Each of a delivery robot's two doors is turned by a small gearmotor that hangs below its coupling. The motor needs a mount; we build 6,000 a year.

Datum: the door's upright axis, at the height of the motor's upper face. The motor is 22 mm across, with two M3 threads 8 mm before and behind the axis and an 8 mm shaft that points up. The coupling, 20 mm across, starts 6 mm above the datum. The door's arm swings past 30 mm above it.

The mount goes against a flat steel face 17 mm behind the axis and 22 mm wide. That face has two 3.4 mm holes on its centre line, 13 and 21 mm up. They can be reached only from behind, because the coupling, 23 mm long, stands in front. The motor's clutch slips at 1.5 N m; the door's weight never reaches the motor.

Only torque has to be held. At 1.5 N m the motor's screws, 16 mm apart, see 94 N each. The rear screws sit on the centre line, so the bracket pries on its edge 11 mm away: 136 N, shared by two.

An angle of 3 mm S235 does this with one bend, laser-cut and zinc-plated. The screws come from behind, so the upright itself is tapped M3 and no nut is needed in front. The holes are drilled and tapped after bending, which keeps their distance from the shelf true. The shelf's rear screw hole is drilled then too: its edge lies 1.3 mm from the bend, which would pull a laser-cut hole oval.

The shelf lies on the motor's face. Above it 3 mm remain to the coupling, enough for M3 button heads 1.7 mm high. An 8.5 mm hole clears the shaft. The upright ends 26 mm above the motor's face, 4 mm under the swinging arm. The bracket is 22 mm wide, like the face behind it, and the shelf's front corners are rounded to 8 mm.

CAD program (CadQuery, mm):

```python
"""Motor bracket. About the door's axis, with the motor's upper face at z = 144; it is screwed to the steel face at y = 17 from behind."""

import cadquery as cq

BRACKET = 3
M3_FREE = 3.4

JAMB_Y = -148
HINGE = (177, -170)
HINGE_L = 184
DOOR_SHAFT_D = 8
ARM_T = 10
EAR_T = 5
EAR_W = 22
COUPLING_L = 23
COUPLING_Z = HINGE_L - ARM_T - 1 - COUPLING_L
DOOR_MOTOR_Z = COUPLING_Z - 3 - BRACKET
DOOR_MOTOR_HOLES = [(0, -8), (0, 8)]
MOTOR_BRACKET_Z, MOTOR_BRACKET_HOLES = DOOR_MOTOR_Z + 17, [(0, -4), (0, 4)]

ORIGIN = [(0, 0)]

t, back, top = BRACKET, JAMB_Y - HINGE[1] - EAR_T, DOOR_MOTOR_Z + BRACKET

profile = [
    (-12, DOOR_MOTOR_Z),
    (back, DOOR_MOTOR_Z),
    (back, MOTOR_BRACKET_Z + 9),
    (back - t, MOTOR_BRACKET_Z + 9),
    (back - t, top),
    (-12, top),
]

result = (
    cq.Workplane("YZ", origin=(-EAR_W / 2, 0, 0))
    .polyline(profile)
    .close()
    .extrude(EAR_W)
    .edges(cq.selectors.NearestToPointSelector((0, back - t, top)))
    .fillet(t)
    .faces("<Z")
    .edges(">Y")
    .fillet(2 * t)
    .edges("|Z and <Y")
    .fillet(8)
    .copyWorkplane(cq.Workplane("XY", origin=(0, 0, top)))
    .pushPoints(ORIGIN)
    .hole(DOOR_SHAFT_D + 0.5, t)
    .copyWorkplane(cq.Workplane("XY", origin=(0, 0, top)))
    .pushPoints(DOOR_MOTOR_HOLES)
    .hole(M3_FREE, t)
    .copyWorkplane(cq.Workplane("XZ", origin=(0, back - t, MOTOR_BRACKET_Z)))
    .pushPoints(MOTOR_BRACKET_HOLES)
    .hole(3, t)
)
```
